- Soft upper of a walking robot's foot. It covers foot plate and ankle, takes kicks, and is replaced when worn, while the sole stays on its plate.
- Datum: the point where the ankle's axes cross.
- Foot plate: from 27 to 21 below; 115 ahead to 59 behind, 73 wide. Its lowest 2.1 mm are cut in by 0.9 all round.
- Sole, bonded under the plate: 118 ahead to 62 behind, 79 wide.
- Rod eyes: 28.5 to each side, 27 behind, 26 up, 9.5 in radius. The plate's heel lug ends 38 behind.
- Shin guard: its rounded lower lip is 36 up and 40 ahead, and comes down on the instep as the toes rise.
- Shank: its fork stands in the shoe's opening, 39 wide, from 24 ahead to 11 behind, and ends 40 up. Above that the shank is 18 wide.
- Travel: toes up 50 degrees, down 20, roll 20 each way.
- During assembly it is pushed 32 mm up the shank.
- The body's weight goes through plate and sole.
- 2,000 a year.

It must bend, stretch over the plate's edge and stand kicks, so it is moulded in TPU with a 2.5 mm wall, which thins to about 2 on the tongue.

A bead inside its foot, 1.1 deep and 1.8 high, snaps 0.7 under the plate's edge into the cut-in. The sole shuts it in below, yet it can be peeled out by hand. In the mould it strips off the core.

The flanks end 10 to 13 mm above the ankle, about 4 mm or more below the rod eyes. The heel rises to 27 behind the lug. A slit in each flank frees it, so that the shoe opens wider as it is put on or peeled off; each slit needs a slide. The shank's fork stands between the flanks with about 7 mm to spare on each side; 20 degrees of roll bring it 5 mm nearer to one of them, and leave about 2 mm.

The shin guard can't clear a fixed instep at 50 degrees. So the tongue, 39 wide, stands free between two 1.2 mm slits and folds in under the guard's lip by up to 42 degrees. The slits end in 2.4 mm round holes, so they don't tear on. Wear there is still to be tested.

CAD program (build123d, mm):

```python
"""Shoe."""

import math
from bisect import bisect
from functools import cache
from itertools import accumulate
from build123d import *

ANKLE_Z = 34
X, Y, Z = Vector(1, 0, 0), Vector(0, 1, 0), Vector(0, 0, 1)
WAY = {"x": X, "y": Y, "z": Z}


def across(axis, at):
    """The sketch plane square to an axis. Its coordinates are y, z for "x"; x, z for "y"; x, y for "z"."""
    return Plane(WAY[axis] * at, Y if axis == "x" else X, -Y if axis == "y" else WAY[axis])


def polar(radius, angle, u=0.0, v=0.0):
    return u + radius * math.cos(math.radians(angle)), v + radius * math.sin(math.radians(angle))


def circle(d, u=0.0, v=0.0):
    return Face(Wire([Edge.make_circle(d / 2, Plane((u, v, 0)))]))


def closed(bends):
    """A face from bends (start, middle, end) with straight lines between them; a sharp corner has no middle."""
    edges = []
    for (start, middle, end), following in zip(bends, bends[1:] + bends[:1]):
        if middle is not None:
            edges.append(Edge.make_three_point_arc(start, middle, end))
        if (following[0] - end).length > 1e-5:
            edges.append(Edge.make_line(end, following[0]))
    face = Face(Wire(edges))
    return face if face.normal_at().Z > 0 else -face


def outline(*corners):
    """A polygon of corners (u, v) or (u, v, radius)."""
    points, bends = [Vector(c[0], c[1]) for c in corners], []
    for k, (corner, p) in enumerate(zip(corners, points)):
        if len(corner) < 3 or not corner[2]:
            bends.append((p, None, p))
            continue
        a, b = (points[k - 1] - p).normalized(), (points[(k + 1) % len(points)] - p).normalized()
        half = math.acos(a.dot(b)) / 2
        reach = corner[2] / math.tan(half)
        bends.append((p + a * reach, p + (a + b).normalized() * corner[2] * (1 / math.sin(half) - 1), p + b * reach))
    return closed(bends)


def oblong(u0, u1, v0, v1, r=0.0):
    return outline((u0, v0, r), (u1, v0, r), (u1, v1, r), (u0, v1, r))


def belt(*wheels, inset=0.0):
    """The outline that a belt takes anticlockwise round wheels (u, v, radius); it runs inside those of negative radius."""
    wheels = [(u, v, r - inset) for u, v, r in wheels]
    normals = [math.degrees(math.atan2(b[1] - a[1], b[0] - a[0]) - math.acos((a[2] - b[2]) / math.dist(a[:2], b[:2]))) for a, b in zip(wheels, wheels[1:] + wheels[:1])]
    bends = []
    for k, (u, v, r) in enumerate(wheels):
        sweep = (normals[k] - normals[k - 1]) % 360 - 360 * (r < 0)
        start, middle, end = (Vector(polar(r, normals[k - 1] + sweep * f, u, v)) for f in (0, 0.5, 1))
        bends.append((start, middle if r else None, end))
    return closed(bends)


def prism(sketch, axis, a, b):
    return Solid.extrude(across(axis, a) * sketch, WAY[axis] * (b - a))


def join(*solids):
    for solid in solids:
        add(solid, clean=False)


def remove(*solids):
    for solid in solids:
        add(solid, clean=False, mode=Mode.SUBTRACT)


def section(x, y0, y1, z0, z1, n, mid, slope, side):
    """The outline across X at x: y0 to y1 wide at height mid, z0 to z1 high. n: 2 an ellipse, 3 full, 6 nearly square; (above, below) if they differ. Both halves lean in from mid by slope, the draft."""
    y, half, edges = (y0 + y1) / 2, (y1 - y0) / 2, []
    for high, power in zip((z1 - mid, z0 - mid), n if isinstance(n, tuple) else (n, n)):
        if abs(high) < 1e-6:
            edges.append(Edge.make_line((x, y1, mid), (x, y0, mid)))
            continue
        lean = min(slope * abs(high), 0.6 * half)
        turns = [k * math.pi / 400 for k in range(401)]
        rise = [abs(math.sin(t)) ** (2 / power) if 0 < k < 400 else 0 for k, t in enumerate(turns)]
        fine = [Vector(x, y + (half - lean * r) * math.copysign(abs(math.cos(t)) ** (2 / power), math.cos(t)), mid + high * r) for t, r in zip(turns, rise)]
        run = [0, *accumulate((b - a).length for a, b in zip(fine, fine[1:]))]
        spots = [(bisect(run, s := run[-1] * k / 12) - 1, s) for k in range(1, 12)]
        points = [fine[0], *(fine[i] + (fine[i + 1] - fine[i]) * ((s - run[i]) / (run[i + 1] - run[i])) for i, s in spots), fine[-1]]
        ways = [Vector(0, -lean, way * high).normalized() * (run[-1] / 12) for way in (1, -1)]
        edges.append(Edge.make_spline(points, ways, parameters=list(range(13)), scale=False))
    return Wire([edges[side < 0], Edge.make_line((x, y0, mid), (x, y1, mid))] if side else edges)


WALL = 2.5
SOLE_TOP = 7 - ANKLE_Z
SHOE = [(SOLE_TOP, -118, 62, 39.5, 0), (-11.5, -117.5, 61.5, 39, 6.5), (-5.5, -106, 59, 36.3, 4), (0.5, -91, 56.5, 33.5, 2), (8, -74, 53.5, 30.6, 0.5), (18, -57, 50, 27.6, 0), (30, -43, 46, 24.8, 0)]
SHOE_LEAN = [(-0.4, 0), (-0.5, 0), (-0.5, 0.1), (-0.45, 0.2), (-0.3, 0.3), (0, 0.4), (0.4, 0.7)]  # how far each row of the inside lies higher and its toe further back, in walls
SHOE_N, SHOE_WIDEST, SHOE_STEP_Y = 3.4, -30, (-70, -20)
SHOE_DIP = [(-89, 60), (-89, -2, 4), (-70, -0.5, 40), (-38, 11, 60), (18, 10, 14), (38, 13, 7), (43, 27), (70, 28), (70, 60)]
TONGUE_HALF, TONGUE_TOP, TONGUE_TIP = 19.5, 21, -45  # its tip is turned in, so that the guard's lip lands on its face
TONGUE = [(-100, -10), (-100, 2), (-70, 11.5), (-52.5, TONGUE_TOP, 12), (TONGUE_TIP, TONGUE_TOP, 2), (TONGUE_TIP + 1.5, -10)]
TONGUE_SLIT_Y = (-72, -98)
HEEL_SLIT, SLIT_W = ((27, 15), (28, 1)), 1.2  # in each flank
SLIT_END_D = 2.4  # a slit ends in a round hole, so that it doesn't tear on
BEAD = 1.1
BEAD_H = 1.8
UPWARD = Plane((0, 0, 0), Z, Y)


def shoe_ring(z, toe, heel, w, step, inset=0.0):
    flat, (start, end) = UPWARD * section(z, inset - w, w - inset, toe + inset, heel - inset, SHOE_N, SHOE_WIDEST, 0, 0), SHOE_STEP_Y
    rise = lambda y: (1 - math.cos(math.pi * min(max((y - start) / (end - start), 0), 1))) / 2 - max(y - end, 0) / 200
    points = [flat @ (k / 40) for k in range(40)]
    return Wire([Edge.make_spline([p + Z * step * rise(p.Y) for p in points], periodic=True, parameters=list(range(41)))])


@cache
def shoe_skin(depth=0.0):
    """An upright band and the vamp above it."""
    rings = [shoe_ring(z + depth * lift, toe + depth * back, heel, w, step, depth) for (z, toe, heel, w, step), (lift, back) in zip(SHOE, SHOE_LEAN)]
    bead = [shoe_ring(SOLE_TOP + up, *SHOE[0][1:], depth + more) for up, more in ((0, 0), (BEAD_H - 0.5, BEAD), (BEAD_H, BEAD), (BEAD_H + 0.2, 0.05))] if depth == WALL else []
    return Solid(Shell([Face(rings[0]), *Shell.make_loft([rings[0], *bead, rings[1]], ruled=True).faces(), *Shell.make_loft(rings[1:]).faces(), Face(rings[-1])])).fix()


def shoe_dip():
    return prism(outline(*SHOE_DIP), "x", -50, 50).cut(prism(outline(*TONGUE), "x", -TONGUE_HALF, TONGUE_HALF))


def slit(a, b):
    return (belt((*a, SLIT_W / 2), (*b, SLIT_W / 2)) + circle(SLIT_END_D, *b)).face()


def tongue_slits():
    return [prism(slit(*[(s * (TONGUE_HALF + SLIT_W / 2), y) for y in TONGUE_SLIT_Y]), "z", -9, 30) for s in (1, -1)]


def heel_slit():
    return prism(slit(*HEEL_SLIT), "x", -50, 50)


def shoe_room(depth):
    """It ends under the tongue's turned-in tip."""
    return shoe_skin(depth).cut(prism(oblong(TONGUE_SLIT_Y[0], TONGUE_TIP + 5, TONGUE_TOP - depth, 40), "x", -TONGUE_HALF, TONGUE_HALF))


@cache
def make_shoe():
    with BuildPart() as part:
        join(shoe_skin())
        remove(shoe_room(WALL), shoe_dip(), *tongue_slits(), heel_slit())
    return part.part


result = make_shoe()
```
